Design the rigid body of a hedge-shear grip. A soft skin will be moulded over most of it afterwards. Positions in mm from the grip's front reference plane.

- It goes over an oval aluminium tube, 31 x 21, which ends at 156.
- A 4 mm pin, 40 long, crosses tube and grip through the width at 150.
- The hand pulls with 300 N along the handle and pushes with 150 N across it.
- The hand must not slide forward off the grip.
- The skin needs firm edges to end at, and must reach both the palm area and the rear end from one shot.
- One design for left and right hands: 120,000 a year.
- Gloves, rain, sun.

I mould the core in green PP, in a UV-stabilised grade because the sun turns plain PP brittle: it is cheap and tough, and the two colours show where the soft skin ends. It is the same front and back, so turning it over gives the other hand.

A long core forms the bore, which therefore has 0.6° of draft. Six straight ribs inside grip the tube, and a rib at 156 mm is its end stop. The cross pin takes the pull: about 8.4 mm of its length bears in plastic, so 300 / (4 x 8.4) = 9 MPa.

At the front the outer side flares by about 4.5 mm into a finger guard. A narrow pocket, about 15 mm deep, cores it out so that it doesn't sink.

Raised borders 3 mm wide surround the palm area and give the skin a step to end at. Two channels under the green band at the pin lead the soft material on to the rear end.

The model, in CadQuery:

```python
"""Grip core."""

from math import cos, hypot, radians, sin, tan
import cadquery as cq

DRAFT, CORE_DRAFT = 1, 0.6
OUTER = (31, 21)
LEAD_IN = 3.5
RIB_W, RIB_ANGLE, RIB_PRESS, RIB_LOW = 1.2, 62, 0.05, 0.15  # ribs that centre the tube in the drafted bore; the cross pin holds it
GRIP_AT = 230
CROSS_PIN_AT = 380
SEAT_AT = 386
SHAFT_ROWS = [(-20.5 + k / 16, -2 + 9.4 * k, 21.5 - k / 30, 5 + 8.9 * k, 31) for k in range(16)]
GRIP_ROWS = SHAFT_ROWS + [(-19.5, 148, 21.5, 145, 31), (-20.5, 157, 21.5, 152, 31), (-24, 165, 19.5, 158, 30.5), (-27, 171, 16, 162, 28), (-23, 174.5, 10, 165, 20)]
HEAD_ROWS = [(-20.5, -2, 24.5, 5.5, 31), (-20.5, 2.5, 26, 10, 31), (-20.5, 7, 26, 14.5, 31), (-20.4, 12, 25.5, 19, 31), (-20.4, 17, 23, 23.5, 31), (-20.3, 21.5, 21.5, 27.5, 31)]  # flares into a finger guard
CORE_ROWS = [(-18.7, 12, 19.5, 12, 27.4), (-17.5, 168.5, 17.5, 159, 26)]  # under the skin
SKIN_LINE = [(-30, 11), (8.5, 45.5), (30, 25), (30, 139.5), (10, 141.5), (-5.5, 140.5), (6, 125.5), (-10, 128.5), (-30, 132)]
HEEL_LINE = [(-30, 158), (10, 151), (10.5, 180), (-30, 180)]
BORDER_W, BORDER_H = 3, 0.6
FLOOR = ((0, 161.5), 15)  # the bore's slanted floor
FEED_AT, FEED = (2.5, 12.8), ((138, (4, 1.4)), (175, (6, 2.2)))  # channels that lead the skin under the band to the heel
GUARD_POCKET = (1.8, 20)  # cores out the finger guard
CROSS_PIN = (4, 40)


def across(y):
    """A workplane across the grip that looks along +Y."""
    return cq.Workplane(cq.Plane((0, y, 0), (1, 0, 0), (0, 1, 0)))


def grown(size, by):
    return size[0] + 2 * by, size[1] + 2 * by


def rounded(outline, radius):
    face = cq.Face.makeFromWires(outline.val())
    return face.fillet2D(radius, face.Vertices()).outerWire()


def loft(wires):
    return cq.Workplane(obj=cq.Solid.makeLoft(wires))


def oval(size, start, end, draft):
    """An oval bar along Y that widens by draft toward its end, the low side."""
    length = start - end
    return across(end).slot2D(*grown(size, length * tan(radians(draft)))).extrude(length, taper=draft)


def socket(tube, floor, mouth, short):
    """A drafted bore whose six straight ribs grip the tube; they start short of the mouth, with a lead-in."""
    flat = (tube[0] - tube[1]) / 2
    depth = mouth + short - floor
    bore = oval(grown(tube, RIB_LOW), floor, mouth, CORE_DRAFT)
    inside = across(floor).slot2D(*grown(tube, -RIB_PRESS)).extrude(depth)
    for side in (1, -1):
        ribs = (
            across(floor)
            .center(side * flat, 0)
            .polarArray(tube[1] / 2 + 2, 90 - side * 90 - RIB_ANGLE, RIB_ANGLE, 3, fill=False)
            .rect(6, RIB_W)
            .extrude(depth)
        )
        bore = bore.cut(ribs.cut(inside))
    return bore.union(oval(grown(tube, RIB_LOW - 0.5), mouth + short + LEAD_IN, mouth + short - 0.5, 10))


def grip_loft(rows, inset=0):
    wires = []
    for x0, y0, x1, y1, depth in rows:
        dx, dy = x1 - x0, y1 - y0
        plane = cq.Plane(((x0 + x1) / 2, (y0 + y1) / 2, 0), (dx, dy, 0), (-dy, dx, 0))
        wires.append(cq.Workplane(plane).slot2D(*grown((hypot(dx, dy), depth), -inset)).val())
    return loft(wires)


def patch(line, grow=0, corner=0.8, draft=DRAFT):
    """All that lies in front of and behind an outline on the grip; it widens away from the middle."""
    wires = []
    for z in (0, OUTER[1]):
        outline = (
            cq.Workplane("XY", origin=(0, 0, z))
            .polyline(line)
            .close()
            .offset2D(grow + (z - OUTER[1] / 2 - 1) * tan(radians(draft)), "intersection")
        )
        wires.append(rounded(outline, corner))
    return loft(wires).mirror("XY", union=True)


def feed_channels():
    wires = [rounded(across(y).center(*FEED_AT).rect(*size), 0.4) for y, size in FEED]
    return loft(wires).mirror("XY", union=True)


def grip_bore():
    slant = radians(FLOOR[1])
    beyond = (
        cq.Workplane(cq.Plane((*FLOOR[0], 0), (0, 0, 1), (sin(slant), cos(slant), 0)))
        .rect(100, 100)
        .extrude(50)
    )
    pocket = loft([
        across(y).moveTo(17.2, -8.4).threePointArc((20.5, 0), (17.2, 8.4)).offset2D(width / 2).val()
        for y, width in ((0, GUARD_POCKET[0] + 0.6), (GUARD_POCKET[1], GUARD_POCKET[0]))
    ])
    # the rib on which the tube seats
    seat = cq.Workplane(origin=(0, SEAT_AT - GRIP_AT, 0)).box(2 * OUTER[0], 30, 2, centered=(True, False, True))
    return socket(OUTER, FLOOR[0][1] + 5, -3, short=9).cut(beyond).union(pocket).cut(seat)


def grip_outside():
    border = grip_loft(GRIP_ROWS).intersect(patch(SKIN_LINE, BORDER_W, draft=-DRAFT))
    return (
        grip_loft(HEAD_ROWS + GRIP_ROWS[3:4], BORDER_H)
        .faces("<Y")
        .edges()
        .fillet(1.8)
        .union(grip_loft(GRIP_ROWS[3:], BORDER_H))
        .union(border)
    )


def make_grip_core():
    cross_pin = (
        cq.Workplane("YZ", origin=(0, CROSS_PIN_AT - GRIP_AT, 0))
        .circle(CROSS_PIN[0] / 2)
        .extrude(CROSS_PIN[1], both=True)
    )
    return (
        grip_outside()
        .cut(patch(SKIN_LINE))
        .cut(patch(HEEL_LINE, corner=4))
        .union(grip_loft(CORE_ROWS))
        .cut(grip_bore())
        .cut(feed_channels())
        .cut(cross_pin)
    )


result = make_grip_core()
```
